Dust and bits of broken ball collect in the foot of a ball launcher's column, and this door closes the opening through which they are cleared. The opening lies in a 2 mm wall and is 42 mm wide, from z = 41 to 72 mm, with corners of 2.5 mm and top and bottom edges that lean 1° toward the sides. A tab-shaped recess, 11 mm wide, goes on up to z = 81.5, with an M3 screw and nut at z = 76. Behind the opening, a ledge reaches up to z = 43 and jambs stand from 18.5 mm outward on each side. Ledge, jambs and the recess's floor lie in one plane, 2 mm behind the middle of the column's face, which falls back 0.6° toward each side. Nothing loads the door but fingers. The user has a common screwdriver and bare fingers. 20,000 a year.

With ledge and jambs behind it, the door can be a flat plate held by one screw. It is an ABS moulding, 1.9 mm thick, so it lies 0.1 mm below the column's face in the middle. By the door's side edges the face has fallen back 0.22 mm, so the flat door stands 0.12 mm proud there, which does no harm. It has 0.25 mm of gap all round.

Once the screw is out, the user still has to lift a flush plate. A notch 10 mm wide in the lower edge reaches up to z = 44.5. That is 1.5 mm above the ledge, so a fingernail gets behind the plate. The screw sits in a tab at the top, clear of the opening, with a 3.2 mm hole. Three ribs, 1.4 mm wide and 0.3 mm high, run up the outside.

The part in FreeCAD (millimetres):

```python
"""Service door. Ribbed outside; a fingernail gets behind it through the notch in its lower edge.
Drawn lying on its inner face: Y is the height z on the column, and Z points out of the column."""

import math
import FreeCAD as App
import Part
from FreeCAD import Vector

DRAFT = 0.6
WALL = 2
CLEAR_D = 3.2
DOOR_HALF, DOOR_Z, DOOR_SCREW_Z, DOOR_TAB_R, DOOR_CORNER_R = 21, (41, 72), 76, 5.5, 2.5
DOOR_RIB_X, DOOR_RIB_W, DOOR_RIB_H, NAIL_NOTCH = (-10, 0, 10), 1.4, 0.3, (10, 3.5)


def lean(height, angle=DRAFT):
    """How far a drafted wall moves over that height."""
    return height * math.tan(math.radians(angle))


def round_corners(solid, radius, min_x=0):
    """Rounds the upright edges that stand further than min_x from the middle."""
    edges = [e for e in solid.Edges
             if e.BoundBox.ZLength > 1 and abs(e.CenterOfMass.x) > min_x]
    return solid.makeFillet(radius, edges)


def rib(x, y0, y1, thickness, root, tip):
    """A wall along Y with round ends, that thick at its root."""
    height, foot = tip - root, thickness / 2
    top = foot - lean(height)
    section = Part.makePolygon([
        Vector(x - foot, y0, root),
        Vector(x + foot, y0, root),
        Vector(x + top, y0, tip),
        Vector(x - top, y0, tip),
        Vector(x - foot, y0, root),
    ])
    wall = Part.Face(section).extrude(Vector(0, y1 - y0, 0))
    end = Part.makeCone(foot, top, height, Vector(x, y1, root), Vector(0, 0, 1), 180)
    other_end = end.rotated(Vector(x, (y0 + y1) / 2, 0), Vector(0, 0, 1), 180)
    return wall.multiFuse([end, other_end]).removeSplitter()


def door_plate(gap, thickness):
    """The door through which dust and bits of ball are cleared from the foot, with the tab for its screw; top and bottom lean with the column's draft."""
    low, high, half, tab = DOOR_Z[0] + gap, DOOR_Z[1] - gap, DOOR_HALF - gap, DOOR_TAB_R - gap
    rise = lean(half, 1)
    outline = Part.makePolygon([
        Vector(0, low, 0),
        Vector(half, low + rise, 0),
        Vector(half, high - rise, 0),
        Vector(0, high, 0),
        Vector(-half, high - rise, 0),
        Vector(-half, low + rise, 0),
        Vector(0, low, 0),
    ])
    plate = Part.Face(outline).extrude(Vector(0, 0, thickness))
    plate = round_corners(plate, DOOR_CORNER_R - gap, 1)

    a = Vector(-tab, DOOR_SCREW_Z - 6, 0)
    b = Vector(tab, DOOR_SCREW_Z - 6, 0)
    c = Vector(tab, DOOR_SCREW_Z, 0)
    d = Vector(-tab, DOOR_SCREW_Z, 0)
    tab_outline = Part.Wire([
        Part.LineSegment(a, b).toShape(),
        Part.LineSegment(b, c).toShape(),
        Part.Arc(c, Vector(0, DOOR_SCREW_Z + tab, 0), d).toShape(),
        Part.LineSegment(d, a).toShape(),
    ])
    screw_tab = Part.Face(tab_outline).extrude(Vector(0, 0, thickness))
    return plate.fuse(screw_tab).removeSplitter()


face, (notch_w, notch_h) = WALL - 0.1, NAIL_NOTCH
door = door_plate(0.25, face)
ribs = [rib(x, DOOR_Z[0] + 7, DOOR_Z[1] - 4, DOOR_RIB_W, face, face + DOOR_RIB_H) for x in DOOR_RIB_X]
door = door.multiFuse(ribs).removeSplitter()

notch = Part.makeBox(notch_w, 2 * notch_h, face, Vector(-notch_w / 2, DOOR_Z[0] - notch_h, 0))
door = door.cut(round_corners(notch, 1.5))
door = door.cut(Part.makeCylinder(CLEAR_D / 2, WALL, Vector(0, DOOR_SCREW_Z, 0)))

result = door.removeSplitter()
Part.show(result)
```
